- Seven-way signal socket on a servo motor, 5 V, sealed to IP54 with its plug fitted.
- Datum: centre of the face on the gasket, z outward.
- Below: a metal seat 0.8 mm under the datum face, with a 6.4 (x) × 9 (y) mm opening and a nitrile gasket 1 mm thick; M2 threads at (2.4, −7.2) and (−2.4, 7.2), pan heads 1.6 mm high.
- Plug: its two M2 screws enter brass inserts, 3 mm across and 2.6 mm long, at (−2.4, −7.2) and (2.4, 7.2). It must enter one way only, and its seal lands on the rim of a 6 × 8 mm mouth.
- Contacts: 0.65 × 0.4 mm pins at x = 1, y = ±1, ±3 and at x = −1, y = 0, ±2, with wires soldered below.
- Warm service, near a 105 °C motor frame.
- 50,000 a year.

Pins and inserts must stay put while wires are soldered and the plug is screwed down, so PBT-GF30 V0 is moulded round them. The tool parts at the underside of the plate.

The plate is 10.8 × 19 mm and 2.6 mm thick, as deep as the inserts. At both ends, feet 0.8 mm high stand on the metal seat. They squeeze the 1 mm gasket by 20% however hard the screws are driven. The screw seats are sunk 1.6 mm, so the heads lie flush under the plug.

A shroud with 0.8 mm walls rises to 4.4 mm round the mouth. Two chamfered corners on one side key the plug. The floor is 1.3 mm thick and holds the pins' anchoring lugs. Below it a hollow skirt, 1.9 mm deep, drops into the opening with 0.13 mm of play a side and centres the socket before the screws go in.

CAD program (CadQuery, mm):

```python
"""Encoder socket. Seven-way socket, moulded round its pins and two inserts. The plug's screws draw its seal onto the shroud's rim;
z = 0 is the face on the gasket"""

import cadquery as cq

FRAME = 40
CLEAR_M2 = 2.3
FEED_PLATE, FEED_PLATE_T, FEED_SEAT = (10.8, 19), 2.6, 1
FEED_FIXING = (4.8, 14.4)  # its own two screws on one diagonal, two M2 inserts for the plug's screws on the other
FEED_SHROUD, FEED_MOUTH, FEED_H, FEED_FLOOR = (7.6, 9.6), (6, 8), 4.4, 1.3
FEED_OPENING = (6.4, 9)
FEED_SKIRT = 1.9
FEED_GASKET_GAP = 0.8
FEED_FOOT_W = 3.8
FEED_PINS = [(1, y) for y in (-3, -1, 1, 3)] + [(-1, y) for y in (-2, 0, 2)]
INSERT_NECK_D = 2.6
INSERT_D, INSERT_L, INSERT_NECK_L = 3, 2.6, 0.6  # the plug is screwed down on the inserts' necks
PIN_W = 0.65
PIN_T = 0.4
PIN_ROOT_W, PIN_TAIL, ANCHOR_BED = 1.15, 2.6, 0.35  # lugs that anchor the pins in the plastic


def rounded(size, radius, z=0):
    face = cq.Sketch().rect(*size).vertices().fillet(radius)
    return cq.Workplane("XY", origin=(0, 0, z)).placeSketch(face)


def grown(size, by):
    return size[0] + 2 * by, size[1] + 2 * by


def pads(spots, width, z, height):
    """Round-ended tongues that run from these screws outward along y."""
    return (
        cq.Workplane("XY", origin=(0, 0, z))
        .pushPoints([(x, y * 1.3) for x, y in spots])
        .slot2D(0.3 * FEED_FIXING[1] + width, width, 90)
        .extrude(height)
    )


FEED_SCREWS = [(-j * FEED_FIXING[0] / 2, j * FEED_FIXING[1] / 2) for j in (-1, 1)]
FEED_INSERTS = [(-x, y) for x, y in FEED_SCREWS]


def contact_pin(floor, height, tail):
    """A thin contact with two lugs that lie buried in the socket's floor."""
    w, root, low, high = PIN_W / 2, PIN_ROOT_W / 2, ANCHOR_BED, floor - ANCHOR_BED
    side = [(w, -tail), (w, low), (root, low + 0.1), (root, high - 0.1), (w, high), (w, height - 0.4), (w - 0.1, height)]
    return (
        cq.Workplane("YZ")
        .polyline(side + [(-x, y) for x, y in side[::-1]])
        .close()
        .extrude(PIN_T / 2, both=True)
    )


def insert_body():
    """z = 0 is the top of the neck; the knurl is drawn plain."""
    return (
        cq.Workplane("XZ")
        .polyline([(0, 0), (0, -INSERT_L), (INSERT_D / 2, -INSERT_L), (INSERT_D / 2, -INSERT_NECK_L),
                   (INSERT_NECK_D / 2, -INSERT_NECK_L), (INSERT_NECK_D / 2, 0)])
        .close()
        .revolve(360, (0, 0, 0), (0, 1, 0))
    )


pin, body = contact_pin(FEED_FLOOR, FEED_H - 0.5, PIN_TAIL), insert_body()

# they land on the metal seat and set the gasket's squeeze
feet = (
    rounded(FEED_PLATE, 1.2)
    .extrude(-FEED_GASKET_GAP)
    .cut(cq.Workplane("XY").box(FRAME, FEED_PLATE[1] - 2 * FEED_FOOT_W, 4 * FEED_GASKET_GAP))
)

mx, my = FEED_MOUTH[0] / 2, FEED_MOUTH[1] / 2
key = 1.2  # keys the plug
mouth = (
    cq.Sketch()
    .polygon([(mx, -my), (mx, my), (key - mx, my), (-mx, my - key), (-mx, key - my), (key - mx, -my), (mx, -my)])
    .vertices()
    .fillet(0.6)
)

socket = (
    rounded(FEED_PLATE, 1.2)
    .extrude(FEED_PLATE_T)
    .union(feet)
    .union(rounded(FEED_SHROUD, 1.4, FEED_PLATE_T).extrude(FEED_H - FEED_PLATE_T, taper=1))
    .union(rounded(grown(FEED_OPENING, -0.1), 1.1).extrude(-FEED_SKIRT, taper=2))
    .cut(rounded(grown(FEED_OPENING, -0.9), 0.4).extrude(-FEED_SKIRT))
    .cut(cq.Workplane("XY", origin=(0, 0, FEED_H)).placeSketch(mouth).extrude(FEED_FLOOR - FEED_H, taper=1))
    .cut(pads(FEED_SCREWS, 4.3, FEED_SEAT, FEED_PLATE_T - FEED_SEAT))
    .cut(cq.Workplane("XY").pushPoints(FEED_SCREWS + FEED_INSERTS).circle(CLEAR_M2 / 2).extrude(2 * FEED_H, both=True))
)
for x, y in FEED_INSERTS:
    socket = socket.cut(body.translate((x, y, FEED_PLATE_T)))
for x, y in FEED_PINS:
    socket = socket.cut(pin.translate((x, y, 0)))

result = socket
```
